The outer half of a toy robot's right leg, from hip to ankle, in gloss black, 30,000 a year.

Datum: the hip axis, in the plane where the two halves meet.

- The inner half holds the hip's post. Behind the post's end is a floor, whose near face lies 2 mm inside the seam. A 2 × 10 mm screw on the axis, head 3.8 mm across, is driven from this side and clamps both halves to the post.
- A cap hides that screw: 20 mm across, 16.8 mm inside its rim, bonded 10.8 mm out from the seam.
- A 2 × 8 mm thread-forming screw comes from the inner half, 26 mm below the axis. It reaches 5 mm past the seam.
- The foot's seat is 39.3 mm down. An M2 screw rises on the leg's centre line into a nut, 4 mm across flats and 1.6 mm high. A pin of 2.4 mm, 1.8 mm tall, stands 5.5 mm in front of it.
- Push at the sole: 25 N, 58 mm below the axis.

One screw has to hold the leg on and the halves together at the hip. So a 6.4 mm tube reaches 2 mm across the seam and stands on the inner half's floor. The screw's head pulls on a 1.5 mm floor at the tube's end, and the thin walls outside carry none of that force.

Round the well's mouth a 16.6 mm spigot centres the cap and gives it a bonding face.

At the shin a 4 mm boss reaches 1 mm across the seam. It locates the halves, and the second screw reaches 6 mm into it.

At the ankle, half a pocket holds the nut by its flats, closed by the other half. Half a hole beside it takes the foot's pin, so the foot can't turn.

The leg is ABS, injection moulded along the hip axis with 2 mm walls, for the gloss. The hip shows as a disc of 27 mm. A chamfer of 0.5 mm at the disc's edge turns the seam into a groove, and a panel line decorates the shin.

A plain two-part mould couldn't release that line along the hip axis: its upright, 5.25 mm out from the seam, is a groove 0.4 mm deep across the draw. So a slide at the front of the shin forms the line, and backs off forward by at least 1 mm before the leg is drawn. The slide's edges follow those of the shin's front face, where the mark they leave in the gloss shows least.

The model, in CadQuery:

```python
"""Right outer leg."""

import math
import cadquery as cq

LEG_X = 26.5
WALL = 2
THIN_WALL = 1.6
RIB = 1.1
DRAFT, RIB_DRAFT = 1, 0.6
SLIP = 0.05
EASE = 0.1
LINE_W = 0.8
PILOT_D = 1.7
PILOT_DRAFT = 0.75
CLEAR_D = 2.2
BOSS_D = 4
WELL_D, WELL_TUBE_D = 4.2, 6.4
NUT_AF, NUT_H = 4, 1.6  # ISO 4032 M2
HIP_KEY_END = 23
DISC_D, DISC_HALF, LEG_GROOVE = 27, 9, 0.5
CAP_STEP_D = 23.4
CAP_STEP = 10.8
HIP_CAP_D = 20
SHIN_END, CHEEK = -39.3, 13.9
SHIN = [(10.4, SHIN_END, 2.4), (13.6, -26, 26), (11.2, -15, 6), (13.3, -1.4, 2.4), (-13.3, -1.4, 2.4), (-11.4, -15, 1.5), (-16.4, -27, 20),
        (-10.6, SHIN_END, 2.4)]
SHIN_CHEEK = [(5, -35.6, 2.4), (8.4, -25, 16), (6.6, -16, 4), (5.8, -11.8, 2.2), (-5.8, -11.8, 2.2), (-6.4, -16, 1.5), (-9, -24, 12),
              (-4.8, -35.6, 2.4)]
SHIN_CREASE = [(-12.4, -14.3, 0), (-13, -15.9, 0), (-11, -15.4, 0)]  # along the top of the front plate
SHIN_MARK = (3.4, -25.2, 3.7, 5.1)  # x, height, width, tall; a slide at the front of the mould forms it
SHIN_SCREW, HIP_FLOOR, CAP_SPIGOT_D, SPIGOT_H = (0, -26), 1.5, 16.6, 1
ANKLE_PIN = (-5.5, 2.4)


def tan(degrees):
    return math.tan(math.radians(degrees))


def oblong(w, h, x=0, y=0):
    return [(x + w / 2, y - h / 2, 0), (x + w / 2, y + h / 2, 0), (x - w / 2, y + h / 2, 0), (x - w / 2, y - h / 2, 0)]


def between(first, last, share):
    return [tuple(a + (b - a) * share for a, b in zip(p, q)) for p, q in zip(first, last)]


def outline(corners, inset=0):
    """A wire through corners (x, y, radius), anticlockwise, drawn in by inset."""
    points, bends = [cq.Vector(x, y, 0) for x, y, _ in corners], []
    for k, (point, (_, _, radius)) in enumerate(zip(points, corners)):
        a, b = (point - points[k - 1]).normalized(), (points[(k + 1) % len(points)] - point).normalized()
        turn = math.atan2(a.cross(b).z, a.dot(b))
        point = point + cq.Vector(-a.y - b.y, a.x + b.x, 0) * (inset / (1 + a.dot(b)))
        radius = radius and max(radius - inset * math.copysign(1, turn), min(radius, 0.4))
        run = radius * math.tan(abs(turn) / 2)
        bends.append((point - a * run, point + (b - a).normalized() * (radius * (1 / math.cos(turn / 2) - 1)), point + b * run))
    edges = []
    for bend, following in zip(bends, bends[1:] + bends[:1]):
        if (bend[2] - bend[0]).Length > 1e-6:
            edges.append(cq.Edge.makeThreePointArc(*bend))
        edges.append(cq.Edge.makeLine(bend[2], following[0]))
    return cq.Wire.assembleEdges(edges)


def across(wire, x):
    """Stands a flat wire up on the YZ plane at x."""
    return wire.moved(cq.Location(cq.Plane.named("YZ", (x, 0, 0))))


def rod(d, x0, x1, at=(0, 0)):
    return cq.Workplane("YZ", origin=(x0, *at)).circle(d / 2).extrude(x1 - x0)


def post(d, tip, root, at=(0, 0)):
    """A boss, or the core of a well: d at its tip, drafted out toward its root."""
    return cq.Workplane(obj=cq.Solid.makeCone(d / 2, d / 2 + (root - tip) * tan(DRAFT), root - tip, cq.Vector(tip, *at), cq.Vector(1, 0, 0)))


def rib(corners, tip, root):
    """A rib or block, or the core of a pocket: that outline at its tip, drafted out toward its root."""
    base = across(outline(corners, -abs(root - tip) * tan(RIB_DRAFT)), root)
    return cq.Workplane("YZ", origin=(root, 0, 0)).add(base).toPending().extrude(tip - root, taper=RIB_DRAFT)


def turned(profile):
    """Revolves a profile of corners (radius, height) or (radius, height, fillet) about the X axis."""
    section = outline([(height, radius, *(fillet or [0])) for radius, height, *fillet in profile])
    return cq.Workplane("XY").add(section).toPending().revolve(360, (0, 0), (1, 0))


def faceted(rows):
    """Lofts straight through rows (corners, x, inset, blend); each crease is rounded over blend to either side."""
    def mix(a, b, share):
        return between(a[0], b[0], share), a[1] + (b[1] - a[1]) * share, a[2] + (b[2] - a[2]) * share

    def toward(a, b, length):
        return mix(a, b, length / math.hypot(b[1] - a[1], abs(b[2] - a[2]) + max(math.dist(p[:2], q[:2]) for p, q in zip(a[0], b[0])) / 2))

    runs, last = [], rows[0][:3]
    for before, row, after in zip(rows, rows[1:], rows[2:] + [None]):
        blend = row[3] if len(row) > 3 else 0
        start = toward(row, before, blend) if blend else row[:3]
        runs.append([last, start])
        last = start
        if blend:
            last = toward(row, after, blend) if after else (row[0], row[1], row[2] + blend)
            runs.append([start, mix(mix(start, last, 0.5), row, 0.5), last])
    lofts = [cq.Workplane(obj=cq.Solid.makeLoft([across(outline(corners, inset), x) for corners, x, inset in run], len(run) == 2))
             for run in runs]
    skin = [face for loft in lofts for face in loft.faces("not(<X or >X)").vals()]
    ends = [lofts[0].faces("<X").val(), lofts[-1].faces(">X").val()]
    return cq.Workplane(obj=cq.Solid.makeSolid(cq.Shell.makeShell([ends[0], *skin, ends[1]])).fix())


HIP_SOCKET = LEG_X - HIP_KEY_END  # floor of the hexagon socket, from the leg's seam

r = DISC_D / 2
joint, nut = HIP_SOCKET - HIP_FLOOR, SHIN_END + WALL

# The outer half of the shin, drawn on +X
shin = faceted([(SHIN, 0, LEG_GROOVE * 0.6), (SHIN, LEG_GROOVE, 0), (SHIN, DISC_HALF - 0.3, 0.15, 0.6), (SHIN_CHEEK, CHEEK, 0, 0.9)])

# The room inside
room = (
    faceted([(SHIN, 0, WALL), (SHIN, DISC_HALF - 1.2, WALL + 0.15), (SHIN_CHEEK, CHEEK - WALL, WALL / 2)])
    .cut(rod(HIP_CAP_D + 2 * WALL, CAP_STEP - WALL, 20))
    .union(turned([(0, 0), (r - WALL, 0), (r - WALL - 0.15, DISC_HALF - THIN_WALL, 0.6), (CAP_SPIGOT_D / 2 + 0.8, DISC_HALF - THIN_WALL),
                   (CAP_SPIGOT_D / 2 - WALL, CAP_STEP - 0.3), (0, CAP_STEP - 0.3)]))
    .cut(post(WELL_TUBE_D + 0.2, -1, 20))
    .cut(post(BOSS_D + 0.05, -1, 20, SHIN_SCREW))
    .cut(rib(oblong(NUT_AF + 2 * RIB + 0.2, 2 * (NUT_H + RIB + 0.2), 0, nut), 0, 20))
)

# Disc and shin, with the seat and spigot of the hip cap
shell = (
    turned([(0, 0), (r - LEG_GROOVE, 0), (r, LEG_GROOVE), (r - 0.15, DISC_HALF + 0.1, 0.9), (CAP_STEP_D / 2, DISC_HALF + 0.2),
            (HIP_CAP_D / 2 - 0.2, CAP_STEP), (0, CAP_STEP)])
    .union(shin)
    .cut(rib(SHIN_CREASE, -1, CHEEK))
    .cut(rod(HIP_CAP_D + 2 * EASE, CAP_STEP, 20))
    .union(turned([(0, CAP_STEP), (CAP_SPIGOT_D / 2, CAP_STEP), (CAP_SPIGOT_D / 2, CAP_STEP + 1.1), (CAP_SPIGOT_D / 2 - 0.4, CAP_STEP + 1.5),
                   (0, CAP_STEP + 1.5)]))
    .cut(room)
)

# Nut pocket, and the ankle's holes: for the screw, and for the pin that keeps the foot from turning
nut_y = nut + NUT_H / 2 + EASE
pin_y, pin_d = ANKLE_PIN
ankle = cq.Workplane("XY", origin=(0, 0, SHIN_END - 1))
shell = (
    shell
    .cut(cq.Workplane("YZ", origin=(-1, 0, nut_y)).rect(NUT_AF + 2 * SLIP, NUT_H + 2 * EASE).extrude(2.5))
    .cut(rib(oblong(2.8, NUT_H + 0.05, 0, nut_y), 7.5, 1))
    .cut(ankle.circle(CLEAR_D / 2).extrude(6.5))
    .cut(cq.Workplane("XY", origin=(0, pin_y, SHIN_END - 1)).circle(pin_d / 2 + EASE).extrude(WALL + 1.5))
)

# The well that sinks the hip screw's head, with its clearance hole,
# and the pilot of the shin's thread-forming screw, with its lead-in
bottom = CHEEK - WALL - 1
pilot = turned([(0, -SPIGOT_H), (PILOT_D / 2 + 0.25, -SPIGOT_H), (PILOT_D / 2, -SPIGOT_H + 0.3),
                (PILOT_D / 2 - (bottom + SPIGOT_H) * tan(PILOT_DRAFT), bottom), (0, bottom)])
shell = (
    shell
    .union(post(WELL_TUBE_D, -joint, 0))
    .union(rod(BOSS_D, -SPIGOT_H, 0, SHIN_SCREW))
    .cut(post(WELL_D, -joint + HIP_FLOOR, 20))
    .cut(rod(CLEAR_D, -joint - 2, -joint + HIP_FLOOR + 1))
    .cut(pilot.translate((0, *SHIN_SCREW)))
)

# The panel line on the shin, open toward the seam
x, z, w, h = SHIN_MARK
mark = (
    cq.Workplane("XZ")
    .moveTo(x - w / 2 + 1, z - h / 2)
    .hLineTo(x + w / 2 - 1)
    .tangentArcPoint((1, 1))
    .vLineTo(z + h / 2 - 1)
    .tangentArcPoint((-1, 1))
    .hLineTo(x - w / 2 + 1)
    .wire()
    .val()
)
front = shin.faces(cq.selectors.NearestToPointSelector((4.5, -14.5, -27))).val()


def groove_section(share):
    """The V of the groove, square to the skin in front of that point of the mark."""
    start = mark.positionAt(share)
    ray = cq.Edge.makeLine(start, start + cq.Vector(0, -30, 0))
    point = min((v.Center() for v in ray.intersect(shin.val()).Vertices()), key=lambda p: p.y)
    normal = front.normalAt(point).normalized()
    side = normal.cross(mark.tangentAt(share)).normalized()
    return cq.Wire.makePolygon([point - normal * (LINE_W / 2), point + (normal * 0.2 + side * 0.7) * LINE_W,
                                point + (normal * 0.2 - side * 0.7) * LINE_W], close=True)


steps = math.ceil(mark.Length() / 0.4)
groove = cq.Solid.makeLoft([groove_section(k / steps) for k in range(steps + 1)])

result = shell.cut(cq.Workplane(obj=groove)).mirror("YZ")
```
